- 4,000 a year, four to a table.
- Purpose: closes the end of a folded steel rail, so that a table leg can be bolted against it.
- The rail: a lipped channel, 63.5 mm deep and 50.8 mm wide outside, 2 mm thick, inside bend radius 2 mm. The plate goes inside, flush with the end, and is joined there for good.
- Datum: the corner between the rail's upper face and the outer face of its web.
- Two connector nuts pass through, 15.9 mm from the web's outer face and 12.7 and 50.8 mm down. Sleeves are 9 mm in diameter; the 17 mm heads bear on the plate's inner side.
- The leg: a 31.75 mm square tube of S235 with 2 mm walls, one side level with the web's outer face. The nuts enter it in the middle of its width.
- Load: about 3 kN of clamping from each bolt, and up to 860 N of vertical load between rail and leg.
- Powder-coated with the rail, used indoors.

This is a flat laser-cut plate of 3 mm S235, MIG-welded into the rail. The leg bears on its outer face and the nut heads on its inner face. The leg is hollow behind the nuts, so each bolt bends the plate and the leg's wall together: half of 3 kN on a lever of about 10 mm is 15 N m. Over a strip 29 mm wide, less the hole, the plate carries 235 x 19.5 x 3² / 4 = 10.3 N m before it gives way, and the leg's wall, held at both sides, 235 x (19.5 + 29) x 2² / 4 = 11.4 N m. Together that is 21.7 N m, so 3 mm is enough, but only with the leg's wall behind it.

The rail is 46.8 x 59.5 mm inside. The plate measures 46 x 58.7 mm: 0.8 mm smaller each way, so it drops in without fitting. It is pushed up against the web and the upper flange, which sets the holes' position. Its corners have a 2.8 mm radius, larger than the rail's 2 mm bend, so they don't ride up on it.

The holes are 9.5 mm for 9 mm sleeves. The upper nut's head comes within about 2 mm of the plate's top edge, so the weld runs along the web and only along the half of the flange that the head leaves free.

The part in CadQuery (millimetres):

```python
"""End plate. Lies in a channel's end against the web and the upper flange; x runs from the web to the lips, y up.
The origin is in the middle of the channel's section, so the brief's datum lies at x = -25.4, y = 31.75.
It is welded inside, along the web and along the half of the flange that the upper nut's head leaves free."""

import cadquery as cq

IN = 25.4
LEG = 1.25 * IN
APRON = 2.5 * IN
BOLT_DROPS, BOLT_HOLE = (0.5 * IN, 2 * IN), 9.5
CHANNEL_W = 2 * IN
SHEET_T, BEND_R = 2, 2  # 14 gauge
END_T, END_PLAY = 3, 0.8  # end plates

inset = 2 * SHEET_T + END_PLAY
result = (
    cq.Workplane("XY")
    .moveTo(-END_PLAY / 2, END_PLAY / 2)
    .rect(CHANNEL_W - inset, APRON - inset)
    .extrude(END_T)
    .edges("|Z")
    .fillet(BEND_R + END_PLAY)
    .faces(">Z")
    .workplane(origin=(0, 0, END_T))
    .pushPoints([((LEG - CHANNEL_W) / 2, APRON / 2 - drop) for drop in BOLT_DROPS])
    .hole(BOLT_HOLE)
)
```
